Design the knob by which an owner sets a robotic mower's cutting height, turning it 120 degrees each way; 60,000 a year. Heights are from the floor of the well in the roof that it enters. The well is 32.4 mm across, and a 60 degree block, 4 mm high and with sides that run in to 11 mm radius, stands at its rear to end the turn. A 30 x 3 O-ring lies in a 35.6 mm bore from 7.5 to 10.5; the roof's surface is at 13.6. The 8 mm shaft ends at 23, tapped M4, with a flat 3.2 mm from its axis, from 4 up, that faces the mower's left at mid setting. A graduated cap closes the top: spigot 36 mm, flange 38, and two legs on the sideways line, 4 mm wide, outer faces 16.8 from the axis, with 0.7 mm barbs 10.6 below the flange. Allow for 3 N·m from a strong hand, wet gloves, rain and sun.

Two diameters do two jobs. A stem of about 31 mm fills the O-ring and squeezes its 3 mm cord by nearly 0.5. The ring stands only 29.6 mm open in its bore, so a square edge and a lug as wide as the stem, 30.4 mm across, could cut it on their way in. The stem's lower edge is therefore chamfered down to 29 mm over 2 mm of height, and the lug's outer face lies 14.5 mm from the axis: both enter the ring with 0.3 mm to spare all round. Above the roof a grip of about 44 mm over 24 raised ribs gives wet gloves a hold. The underside of the grip is 7 mm clear of the roof, so fingers reach round it.

A 60 degree lug under the stem meets the block. The two together fill 120 degrees and leave the 240 asked for. At 3 N·m the lug sees 3,000 / 12.85 = 233 N on 3.3 x 3 mm, or 24 MPa, which ASA bears.

ASA is chosen for the sun, and moulding gives ribs, lug and D-hole in one shot. The knob is a hollow cup round a central post, to keep its walls even. An M4 screw clamps a 2.5 mm web over the shaft's end. Two windows in the grip's floor form the ledges for the cap's barbs, drain that floor, and let a pin with a bent tip of 5 mm push the barbs free; a straight one finds no room over the roof. They don't drain the stem: its hollow reaches 16 mm lower and, left open, would hold 6.6 ml of rain, which could split it in a frost. A ring of closed-cell foam, 27 mm outside, 12 inside and 16 high, therefore fills it. It is pressed in round the post before the cap goes on, and its own squeeze holds it there.

The part in CadQuery (millimetres):

```python
"""Height knob, at mid setting. Its axis is z; the well's floor, the brief's zero, lies at z = 243. The mower's rear is at +y, its left at +x."""

import math
import cadquery as cq

DRAFT = 0.7
RIB_COVE = 1.0
KNOB_TURN = 120


def polar(r, angle):
    return r * math.cos(math.radians(angle)), r * math.sin(math.radians(angle))


def lean(height, draft=DRAFT):
    return abs(height) * math.tan(math.radians(draft))


def turned(profile):
    """The section (r, z) revolved about an upright axis; a third figure on a corner is its radius."""
    points = [p[:2] for p in profile]
    section = cq.Sketch().polygon(points + points[:1])
    for x, z, radius in (p for p in profile if len(p) > 2):
        section = section.reset().vertices(cq.selectors.NearestToPointSelector((x, z, 0))).fillet(radius)
    return cq.Workplane("XZ").placeSketch(section.reset()).revolve(360, (0, 0, 0), (0, 1, 0))


WELL_Z = 243
LUG_R = 11


def stop_sector(middle, z0, z1, outside=24):
    """The knob's lug, or the block that it meets: together they fill what the knob doesn't turn through."""
    half = (180 - KNOB_TURN) / 2
    points = [polar(r, middle + a) for r, a in ((LUG_R, -half), (outside, -half), (outside, half), (LUG_R, half))]
    return cq.Workplane(origin=(0, 0, z0)).polyline(points).close().extrude(z1 - z0, taper=DRAFT)


KNOB_FLOOR, KNOB_GRIP, KNOB_TOP, KNOB_D, STEM_D, FLUTES = 248, 264, 278.5, 43, 31, 24
STEM_TIP = 29  # across the stem's lower end and the lug, which pass an O-ring that stands 29.6 open
SHAFT_D, SHAFT_FLAT, SHAFT_Z = 8, 3.2, (140, 266)
KNOB_SEAT = SHAFT_Z[1] + 2.5
CATCH_X = 16.8
CATCH_Z = 268
CATCH_W = 4


def d_hole(d, flat, z0, z1, draft):
    """A D-shaped hole, widest at its lower end z0; d and flat are its sizes at z1."""
    spread = lean(z1 - z0, draft)
    low = cq.Workplane(origin=(0, 0, z0))
    flatted = low.center((flat + spread - d) / 2, 0).rect(flat + spread + d, 2 * d).extrude(z1 - z0, taper=draft)
    return low.circle(d / 2 + spread).extrude(z1 - z0, taper=draft).intersect(flatted)


def knob_windows():
    """They form the ledges, drain the grip's floor, and let a bent pin push the cap's barbs free"""
    return (
        cq.Workplane(origin=(0, 0, KNOB_GRIP - 1))
        .pushPoints([(CATCH_X + 0.4, 0), (-CATCH_X - 0.4, 0)])
        .rect(2, CATCH_W + 0.2)
        .extrude(CATCH_Z - KNOB_GRIP + 1, taper=1)
    )


r, stem = KNOB_D / 2, STEM_D / 2

# the stem's hollow takes a foam ring, 27 x 12 x 16, so that no rain stands in it
knob = turned([
    (0, KNOB_FLOOR), (STEM_TIP / 2, KNOB_FLOOR), (stem - 0.26, KNOB_FLOOR + 2), (stem, KNOB_GRIP, RIB_COVE),
    (r - 2.4, KNOB_GRIP), (r - 0.7, KNOB_GRIP + 1.6), (r - 0.5, KNOB_TOP - 2), (r - 2, KNOB_TOP), (r - 3.3, KNOB_TOP),
    (r - 3.3, KNOB_TOP - 3), (r - 3.5, KNOB_GRIP + 2.3, RIB_COVE), (stem - 2.2, KNOB_GRIP + 2.3),
    (stem - 2.5, KNOB_FLOOR + 2.3, RIB_COVE), (6.5, KNOB_FLOOR + 2.3, RIB_COVE), (6.2, KNOB_SEAT), (0, KNOB_SEAT),
])

# flutes, narrower toward the bottom
flute_h = KNOB_TOP - KNOB_GRIP - 4
inset = lean(flute_h, 1)
flute_top = cq.Sketch().rect(2.2, 3).vertices().fillet(0.8).reset()
flute_foot = cq.Sketch().rect(2.2 - 2 * inset, 3 - 2 * inset).vertices().fillet(0.8 - inset).reset()
flute = (
    cq.Workplane()
    .placeSketch(flute_foot, flute_top.moved(cq.Location((0, 0, flute_h))))
    .loft(ruled=True)
    .translate((0, 0, KNOB_GRIP + 2))
    .val()
)
knob = knob.union(cq.Workplane().polarArray(r - 0.7, 0, 360, FLUTES).eachpoint(lambda loc: flute.moved(loc)))

# the lug under the stem
slope = lean(KNOB_FLOOR - WELL_Z - 1)
lug = turned([
    (LUG_R + 0.2, KNOB_FLOOR), (STEM_TIP / 2, KNOB_FLOOR),
    (STEM_TIP / 2 - slope, WELL_Z + 1), (LUG_R + 0.2 + slope, WELL_Z + 1),
]).intersect(stop_sector(-90, KNOB_FLOOR, WELL_Z + 1))
knob = knob.union(lug)

# a ledge for each leg of the cap, between two guides
ledge = (
    cq.Workplane("XZ")
    .polyline([(CATCH_X + 0.15, CATCH_Z), (r - 2.5, CATCH_Z), (r - 2.5, CATCH_Z + 4.5), (CATCH_X + 0.2, CATCH_Z + 1)])
    .close()
    .extrude((CATCH_W - 0.4) / 2, both=True)
)
guide_x0, guide_x1 = CATCH_X - 1.4, r - 2.8
guides = (
    cq.Workplane(origin=(0, 0, KNOB_GRIP + 1))
    .rarray(guide_x0 + guide_x1, CATCH_W + 1.9, 2, 2)
    .rect(guide_x1 - guide_x0, 1.4)
    .extrude(CATCH_Z + 4 - KNOB_GRIP - 1, taper=DRAFT)
)
knob = knob.union(ledge).union(ledge.mirror("YZ")).union(guides)

knob = (
    knob.cut(d_hole(SHAFT_D + 0.1, SHAFT_FLAT + 0.05, KNOB_FLOOR, SHAFT_Z[1], 0.55))
    .cut(cq.Workplane(origin=(0, 0, 260)).circle(4.5 / 2).extrude(10))
    .cut(knob_windows())
)

result = knob
```
